A lidar turret turns on two thin bearings, 20 × 32 × 7 mm, in one housing. This part goes between their inner rings, on an aluminium spindle of 19.99 mm.

- A nut on the spindle clamps both inner rings and this part against a shoulder.
- The inner rings are 24.2 mm across outside. Nothing that turns with them may touch cage or outer ring.
- Between the outer rings stand a spacer, 7.4 mm long with a 28.5 mm bore, and a wave spring. The spring gives the right preload at a height of 1.6 mm.
- The preload must hold from -10 to 45 °C.
- One turret is built into each of 150 machines a year.

The length sets the preload. Outer spacer and spring need 7.4 + 1.6 = 9.0 mm, so this ring is 9 mm long. However hard the nut is tightened, the spring keeps its height.

It is turned from 6061 tube and faced to length. The ends must be parallel, or they would tilt the bearings. Aluminium grows with the spindle inside it, so this ring does not alter the nut's clamping between -10 and 45 °C. The two steel inner rings do: from 20 to 45 °C the spindle outgrows their 14 mm by 14 × 11.5e-6 × 25 = 0.004 mm. With the spindle bored 14 mm, that takes up to about 1 kN off the clamping. The nut is therefore tightened to 12 N m, which gives about 3 kN and leaves 2 kN at 45 °C.

The outside is 23 mm. That bears on the inner rings but stays 0.6 mm inside their edge, clear of the cages, and leaves 2.75 mm to the outer spacer. The bore is 20.1 mm, so it slides over the spindle without centring anything.

Chamfers of 0.2 mm keep burrs off the faces.

The part in build123d (millimetres):

```python
"""Inner spacer."""

from build123d import *

RING_ID = 20
RING_W = 7
RING_Z = (-13, 3)
UP = (Align.CENTER, Align.CENTER, Align.MIN)
CUT = Mode.SUBTRACT


def boss(d, z0, z1, at=((0, 0),), mode=Mode.ADD):
    with Locations(*[(x, y, z0) for x, y in at]):
        Cylinder(d / 2, z1 - z0, align=UP, mode=mode)


def bore(d, z0, z1, at=((0, 0),)):
    boss(d, z0, z1, at, CUT)


INNER_SPACER = (23, RING_ID + 0.1, RING_Z[1] - RING_Z[0] - RING_W)


def spacer(outer, inner, height):
    with BuildPart() as part:
        boss(outer, 0, height)
        bore(inner, 0, height)
        chamfer(part.edges().filter_by(GeomType.CIRCLE), 0.2)
    return part.part


result = spacer(*INNER_SPACER)
```
